A tilting underwater tray carries a camera 90 mm in diameter with a 25 mm laser on each side, and all three must stay parallel so that the laser spots give a true scale. This piece is the upper half of a split holder: seen along the camera's axis, the lasers lie 100 mm to the left and right at the same height, and two M6 screws, 66 mm to either side, pull it down on the lower half, which ends 0.5 mm below the axes. Camera and lasers weigh up to 2.5 kg and see 2 g, shared by two holders; between the screws nothing may rise more than 60 mm above the axis, where the drive swings past. Four a year, for sea water.

One block spans all three instruments, so a single set-up on the mill cuts the 90 mm and both 25 mm half-bores. Their spacing and parallelism then come from the machine, not from adjustment.

The underside stops 0.5 mm short of the axes. With the lower half's 0.5 mm, a 1 mm gap remains, so the screws pinch the instruments before the halves meet.

The load is small, about 25 N for each holder, so 20 mm of thickness is enough. The top lies 55 mm above the axis. That leaves 10 mm over the camera and 5 mm to the drive's limit. The upper corners are cut off by 25 mm.

Acetal does not corrode, and it does not scratch the anodising that protects the camera. The 6.6 mm screw holes run through the full height, between camera and laser.

The model, in CadQuery:

```python
"""Cradle cap."""

import cadquery as cq

CLEAR = {3: 3.4, 4: 4.5, 5: 5.5, 6: 6.6, 8: 9}
SIDES = (-1, 1)
MODULE_D = 90
CRADLE_L = 250
CRADLE_T = 20
CRADLE_AXIS = 55
CRADLE_BOLT_Y = 66
CRADLE_CHAMFER = 25
SPLIT = 0.5
LASER_Y = 100
LASER_D = 25


def cross_holes(xs, d):
    """Holes along y, right through the block."""
    return (
        cq.Workplane("XZ")
        .pushPoints([(x, 0) for x in xs])
        .circle(d / 2)
        .extrude(2 * CRADLE_AXIS, both=True)
    )


def cradle_outline():
    """Half a split block that holds the camera and keeps both lasers parallel to it; its back looks toward +y."""
    return (
        cq.Sketch()
        .push([(0, (SPLIT + CRADLE_AXIS) / 2)])
        .rect(CRADLE_L, CRADLE_AXIS - SPLIT)
        .reset()
        .vertices(">Y")
        .chamfer(CRADLE_CHAMFER)
        .reset()
        .circle(MODULE_D / 2, mode="s")
        .push([(s * LASER_Y, 0) for s in SIDES])
        .circle(LASER_D / 2, mode="s")
        .reset()
    )


cap = (
    cq.Workplane("XY")
    .placeSketch(cradle_outline())
    .extrude(CRADLE_T / 2, both=True)
    .cut(cross_holes([s * CRADLE_BOLT_Y for s in SIDES], CLEAR[6]))
)

result = cap
```
